Two of these hold a sealed battery pack down on the floor sheet of a small robot, one near each end. The pack is 190 mm long, 70 mm wide and 62 mm high, weighs 1.65 kg, and stands on 2 mm of foam. Foam pads of 50 x 18 mm, squeezed to 2 mm, must also lie between its case and whatever holds it, on top, at both sides and at the end. In the floor, M4 threads lie 51 mm to either side of the pack's long centreline and 15 mm in from its end. A cable and a fuse cap leave one long side within 40 mm of its middle and must stay free. If the robot hits a wall at 1 m/s and stops in 10 mm, the pack pushes sideways with 83 N, shared by the two. Twenty a year.

I fold each clamp from 2 mm 5052 as a hat that goes over the pack, with a tab bent down at the end, so that one piece stops it upward, sideways and endwise.

The pack and its squeezed pads set the inside: 70 + 4 = 74 mm wide and 62 + 4 = 66 mm high. The hat is 30 mm wide, which seats the 18 mm pads and leaves the cable side open. The tab is 54 mm wide and comes down 24 mm from the top, enough for its pad below the bend. Feet of 20 mm carry 4.5 mm holes over the floor's threads.

In a crash each clamp takes about 41 N at mid-height, 33 mm up. Even if one leg stood alone, 1.4 N m on a section of 30 x 2 mm would give 68 MPa, so thicker sheet would only add weight.

The part in FreeCAD (millimetres):

```python
"""Battery clamp. A hat over one end of the battery, with a tab that stops it endwise."""

import FreeCAD as App
import Part
from FreeCAD import Vector

M4_CLEAR = 4.5
SHEET = 2
BEND_R = 2
BATTERY = (190, 70, 62)
HAT_WIDTH = 30
HAT_FOOT = 20
HAT_TAB = (54, 24)
PAD_FITTED = 2
HAT_INSIDE, HAT_HEIGHT = BATTERY[1] + 2 * PAD_FITTED, BATTERY[2] + 2 * PAD_FITTED
HAT_HOLE = HAT_INSIDE / 2 + SHEET + HAT_FOOT - 8


def bent(normal, *middle, sheet=SHEET, radius=BEND_R):
    """The section of a sheet that is bent along this middle line."""
    r = radius + sheet / 2
    sides, starts, ends = [], [], []
    for offset in (-sheet / 2, sheet / 2):
        edges = []
        last = middle[0] + normal.cross(middle[1] - middle[0]).normalize() * offset
        starts.append(last)
        # every bend is square
        for before, corner, after in zip(middle, middle[1:], middle[2:]):
            u = (corner - before).normalize()
            v = (after - corner).normalize()
            across_u, across_v = normal.cross(u), normal.cross(v)
            centre = corner + (v - u) * r
            a = corner - u * r + across_u * offset
            b = centre + (u - v).normalize() * r + (across_u + across_v).normalize() * offset
            c = corner + v * r + across_v * offset
            edges.append(Part.LineSegment(last, a).toShape())
            edges.append(Part.Arc(a, b, c).toShape())
            last = c
        end = middle[-1] + normal.cross(middle[-1] - middle[-2]).normalize() * offset
        edges.append(Part.LineSegment(last, end).toShape())
        ends.append(end)
        sides.append(edges)
    start_edge = Part.LineSegment(*starts).toShape()
    end_edge = Part.LineSegment(*ends).toShape()
    return Part.Face(Part.Wire(sides[0] + [end_edge] + sides[1][::-1] + [start_edge]))


x, mid = HAT_INSIDE / 2 + SHEET / 2, SHEET / 2
tip, top = x + mid + HAT_FOOT, HAT_HEIGHT + mid
hat_line = [(-tip, mid), (-x, mid), (-x, top), (x, top), (x, mid), (tip, mid)]
hat = bent(Vector(0, 1, 0), *[Vector(px, -HAT_WIDTH / 2, pz) for px, pz in hat_line])
clamp = hat.extrude(Vector(0, HAT_WIDTH, 0))

y = HAT_WIDTH / 2 + BEND_R + mid
tab_line = [(0, top), (y, top), (y, top + mid - HAT_TAB[1])]
tab = bent(Vector(1, 0, 0), *[Vector(-HAT_TAB[0] / 2, py, pz) for py, pz in tab_line])
clamp = clamp.fuse(tab.extrude(Vector(HAT_TAB[0], 0, 0))).removeSplitter()

for hole_x in (-HAT_HOLE, HAT_HOLE):
    clamp = clamp.cut(Part.makeCylinder(M4_CLEAR / 2, SHEET, Vector(hole_x, 0, 0)))

result = clamp
Part.show(result)
```
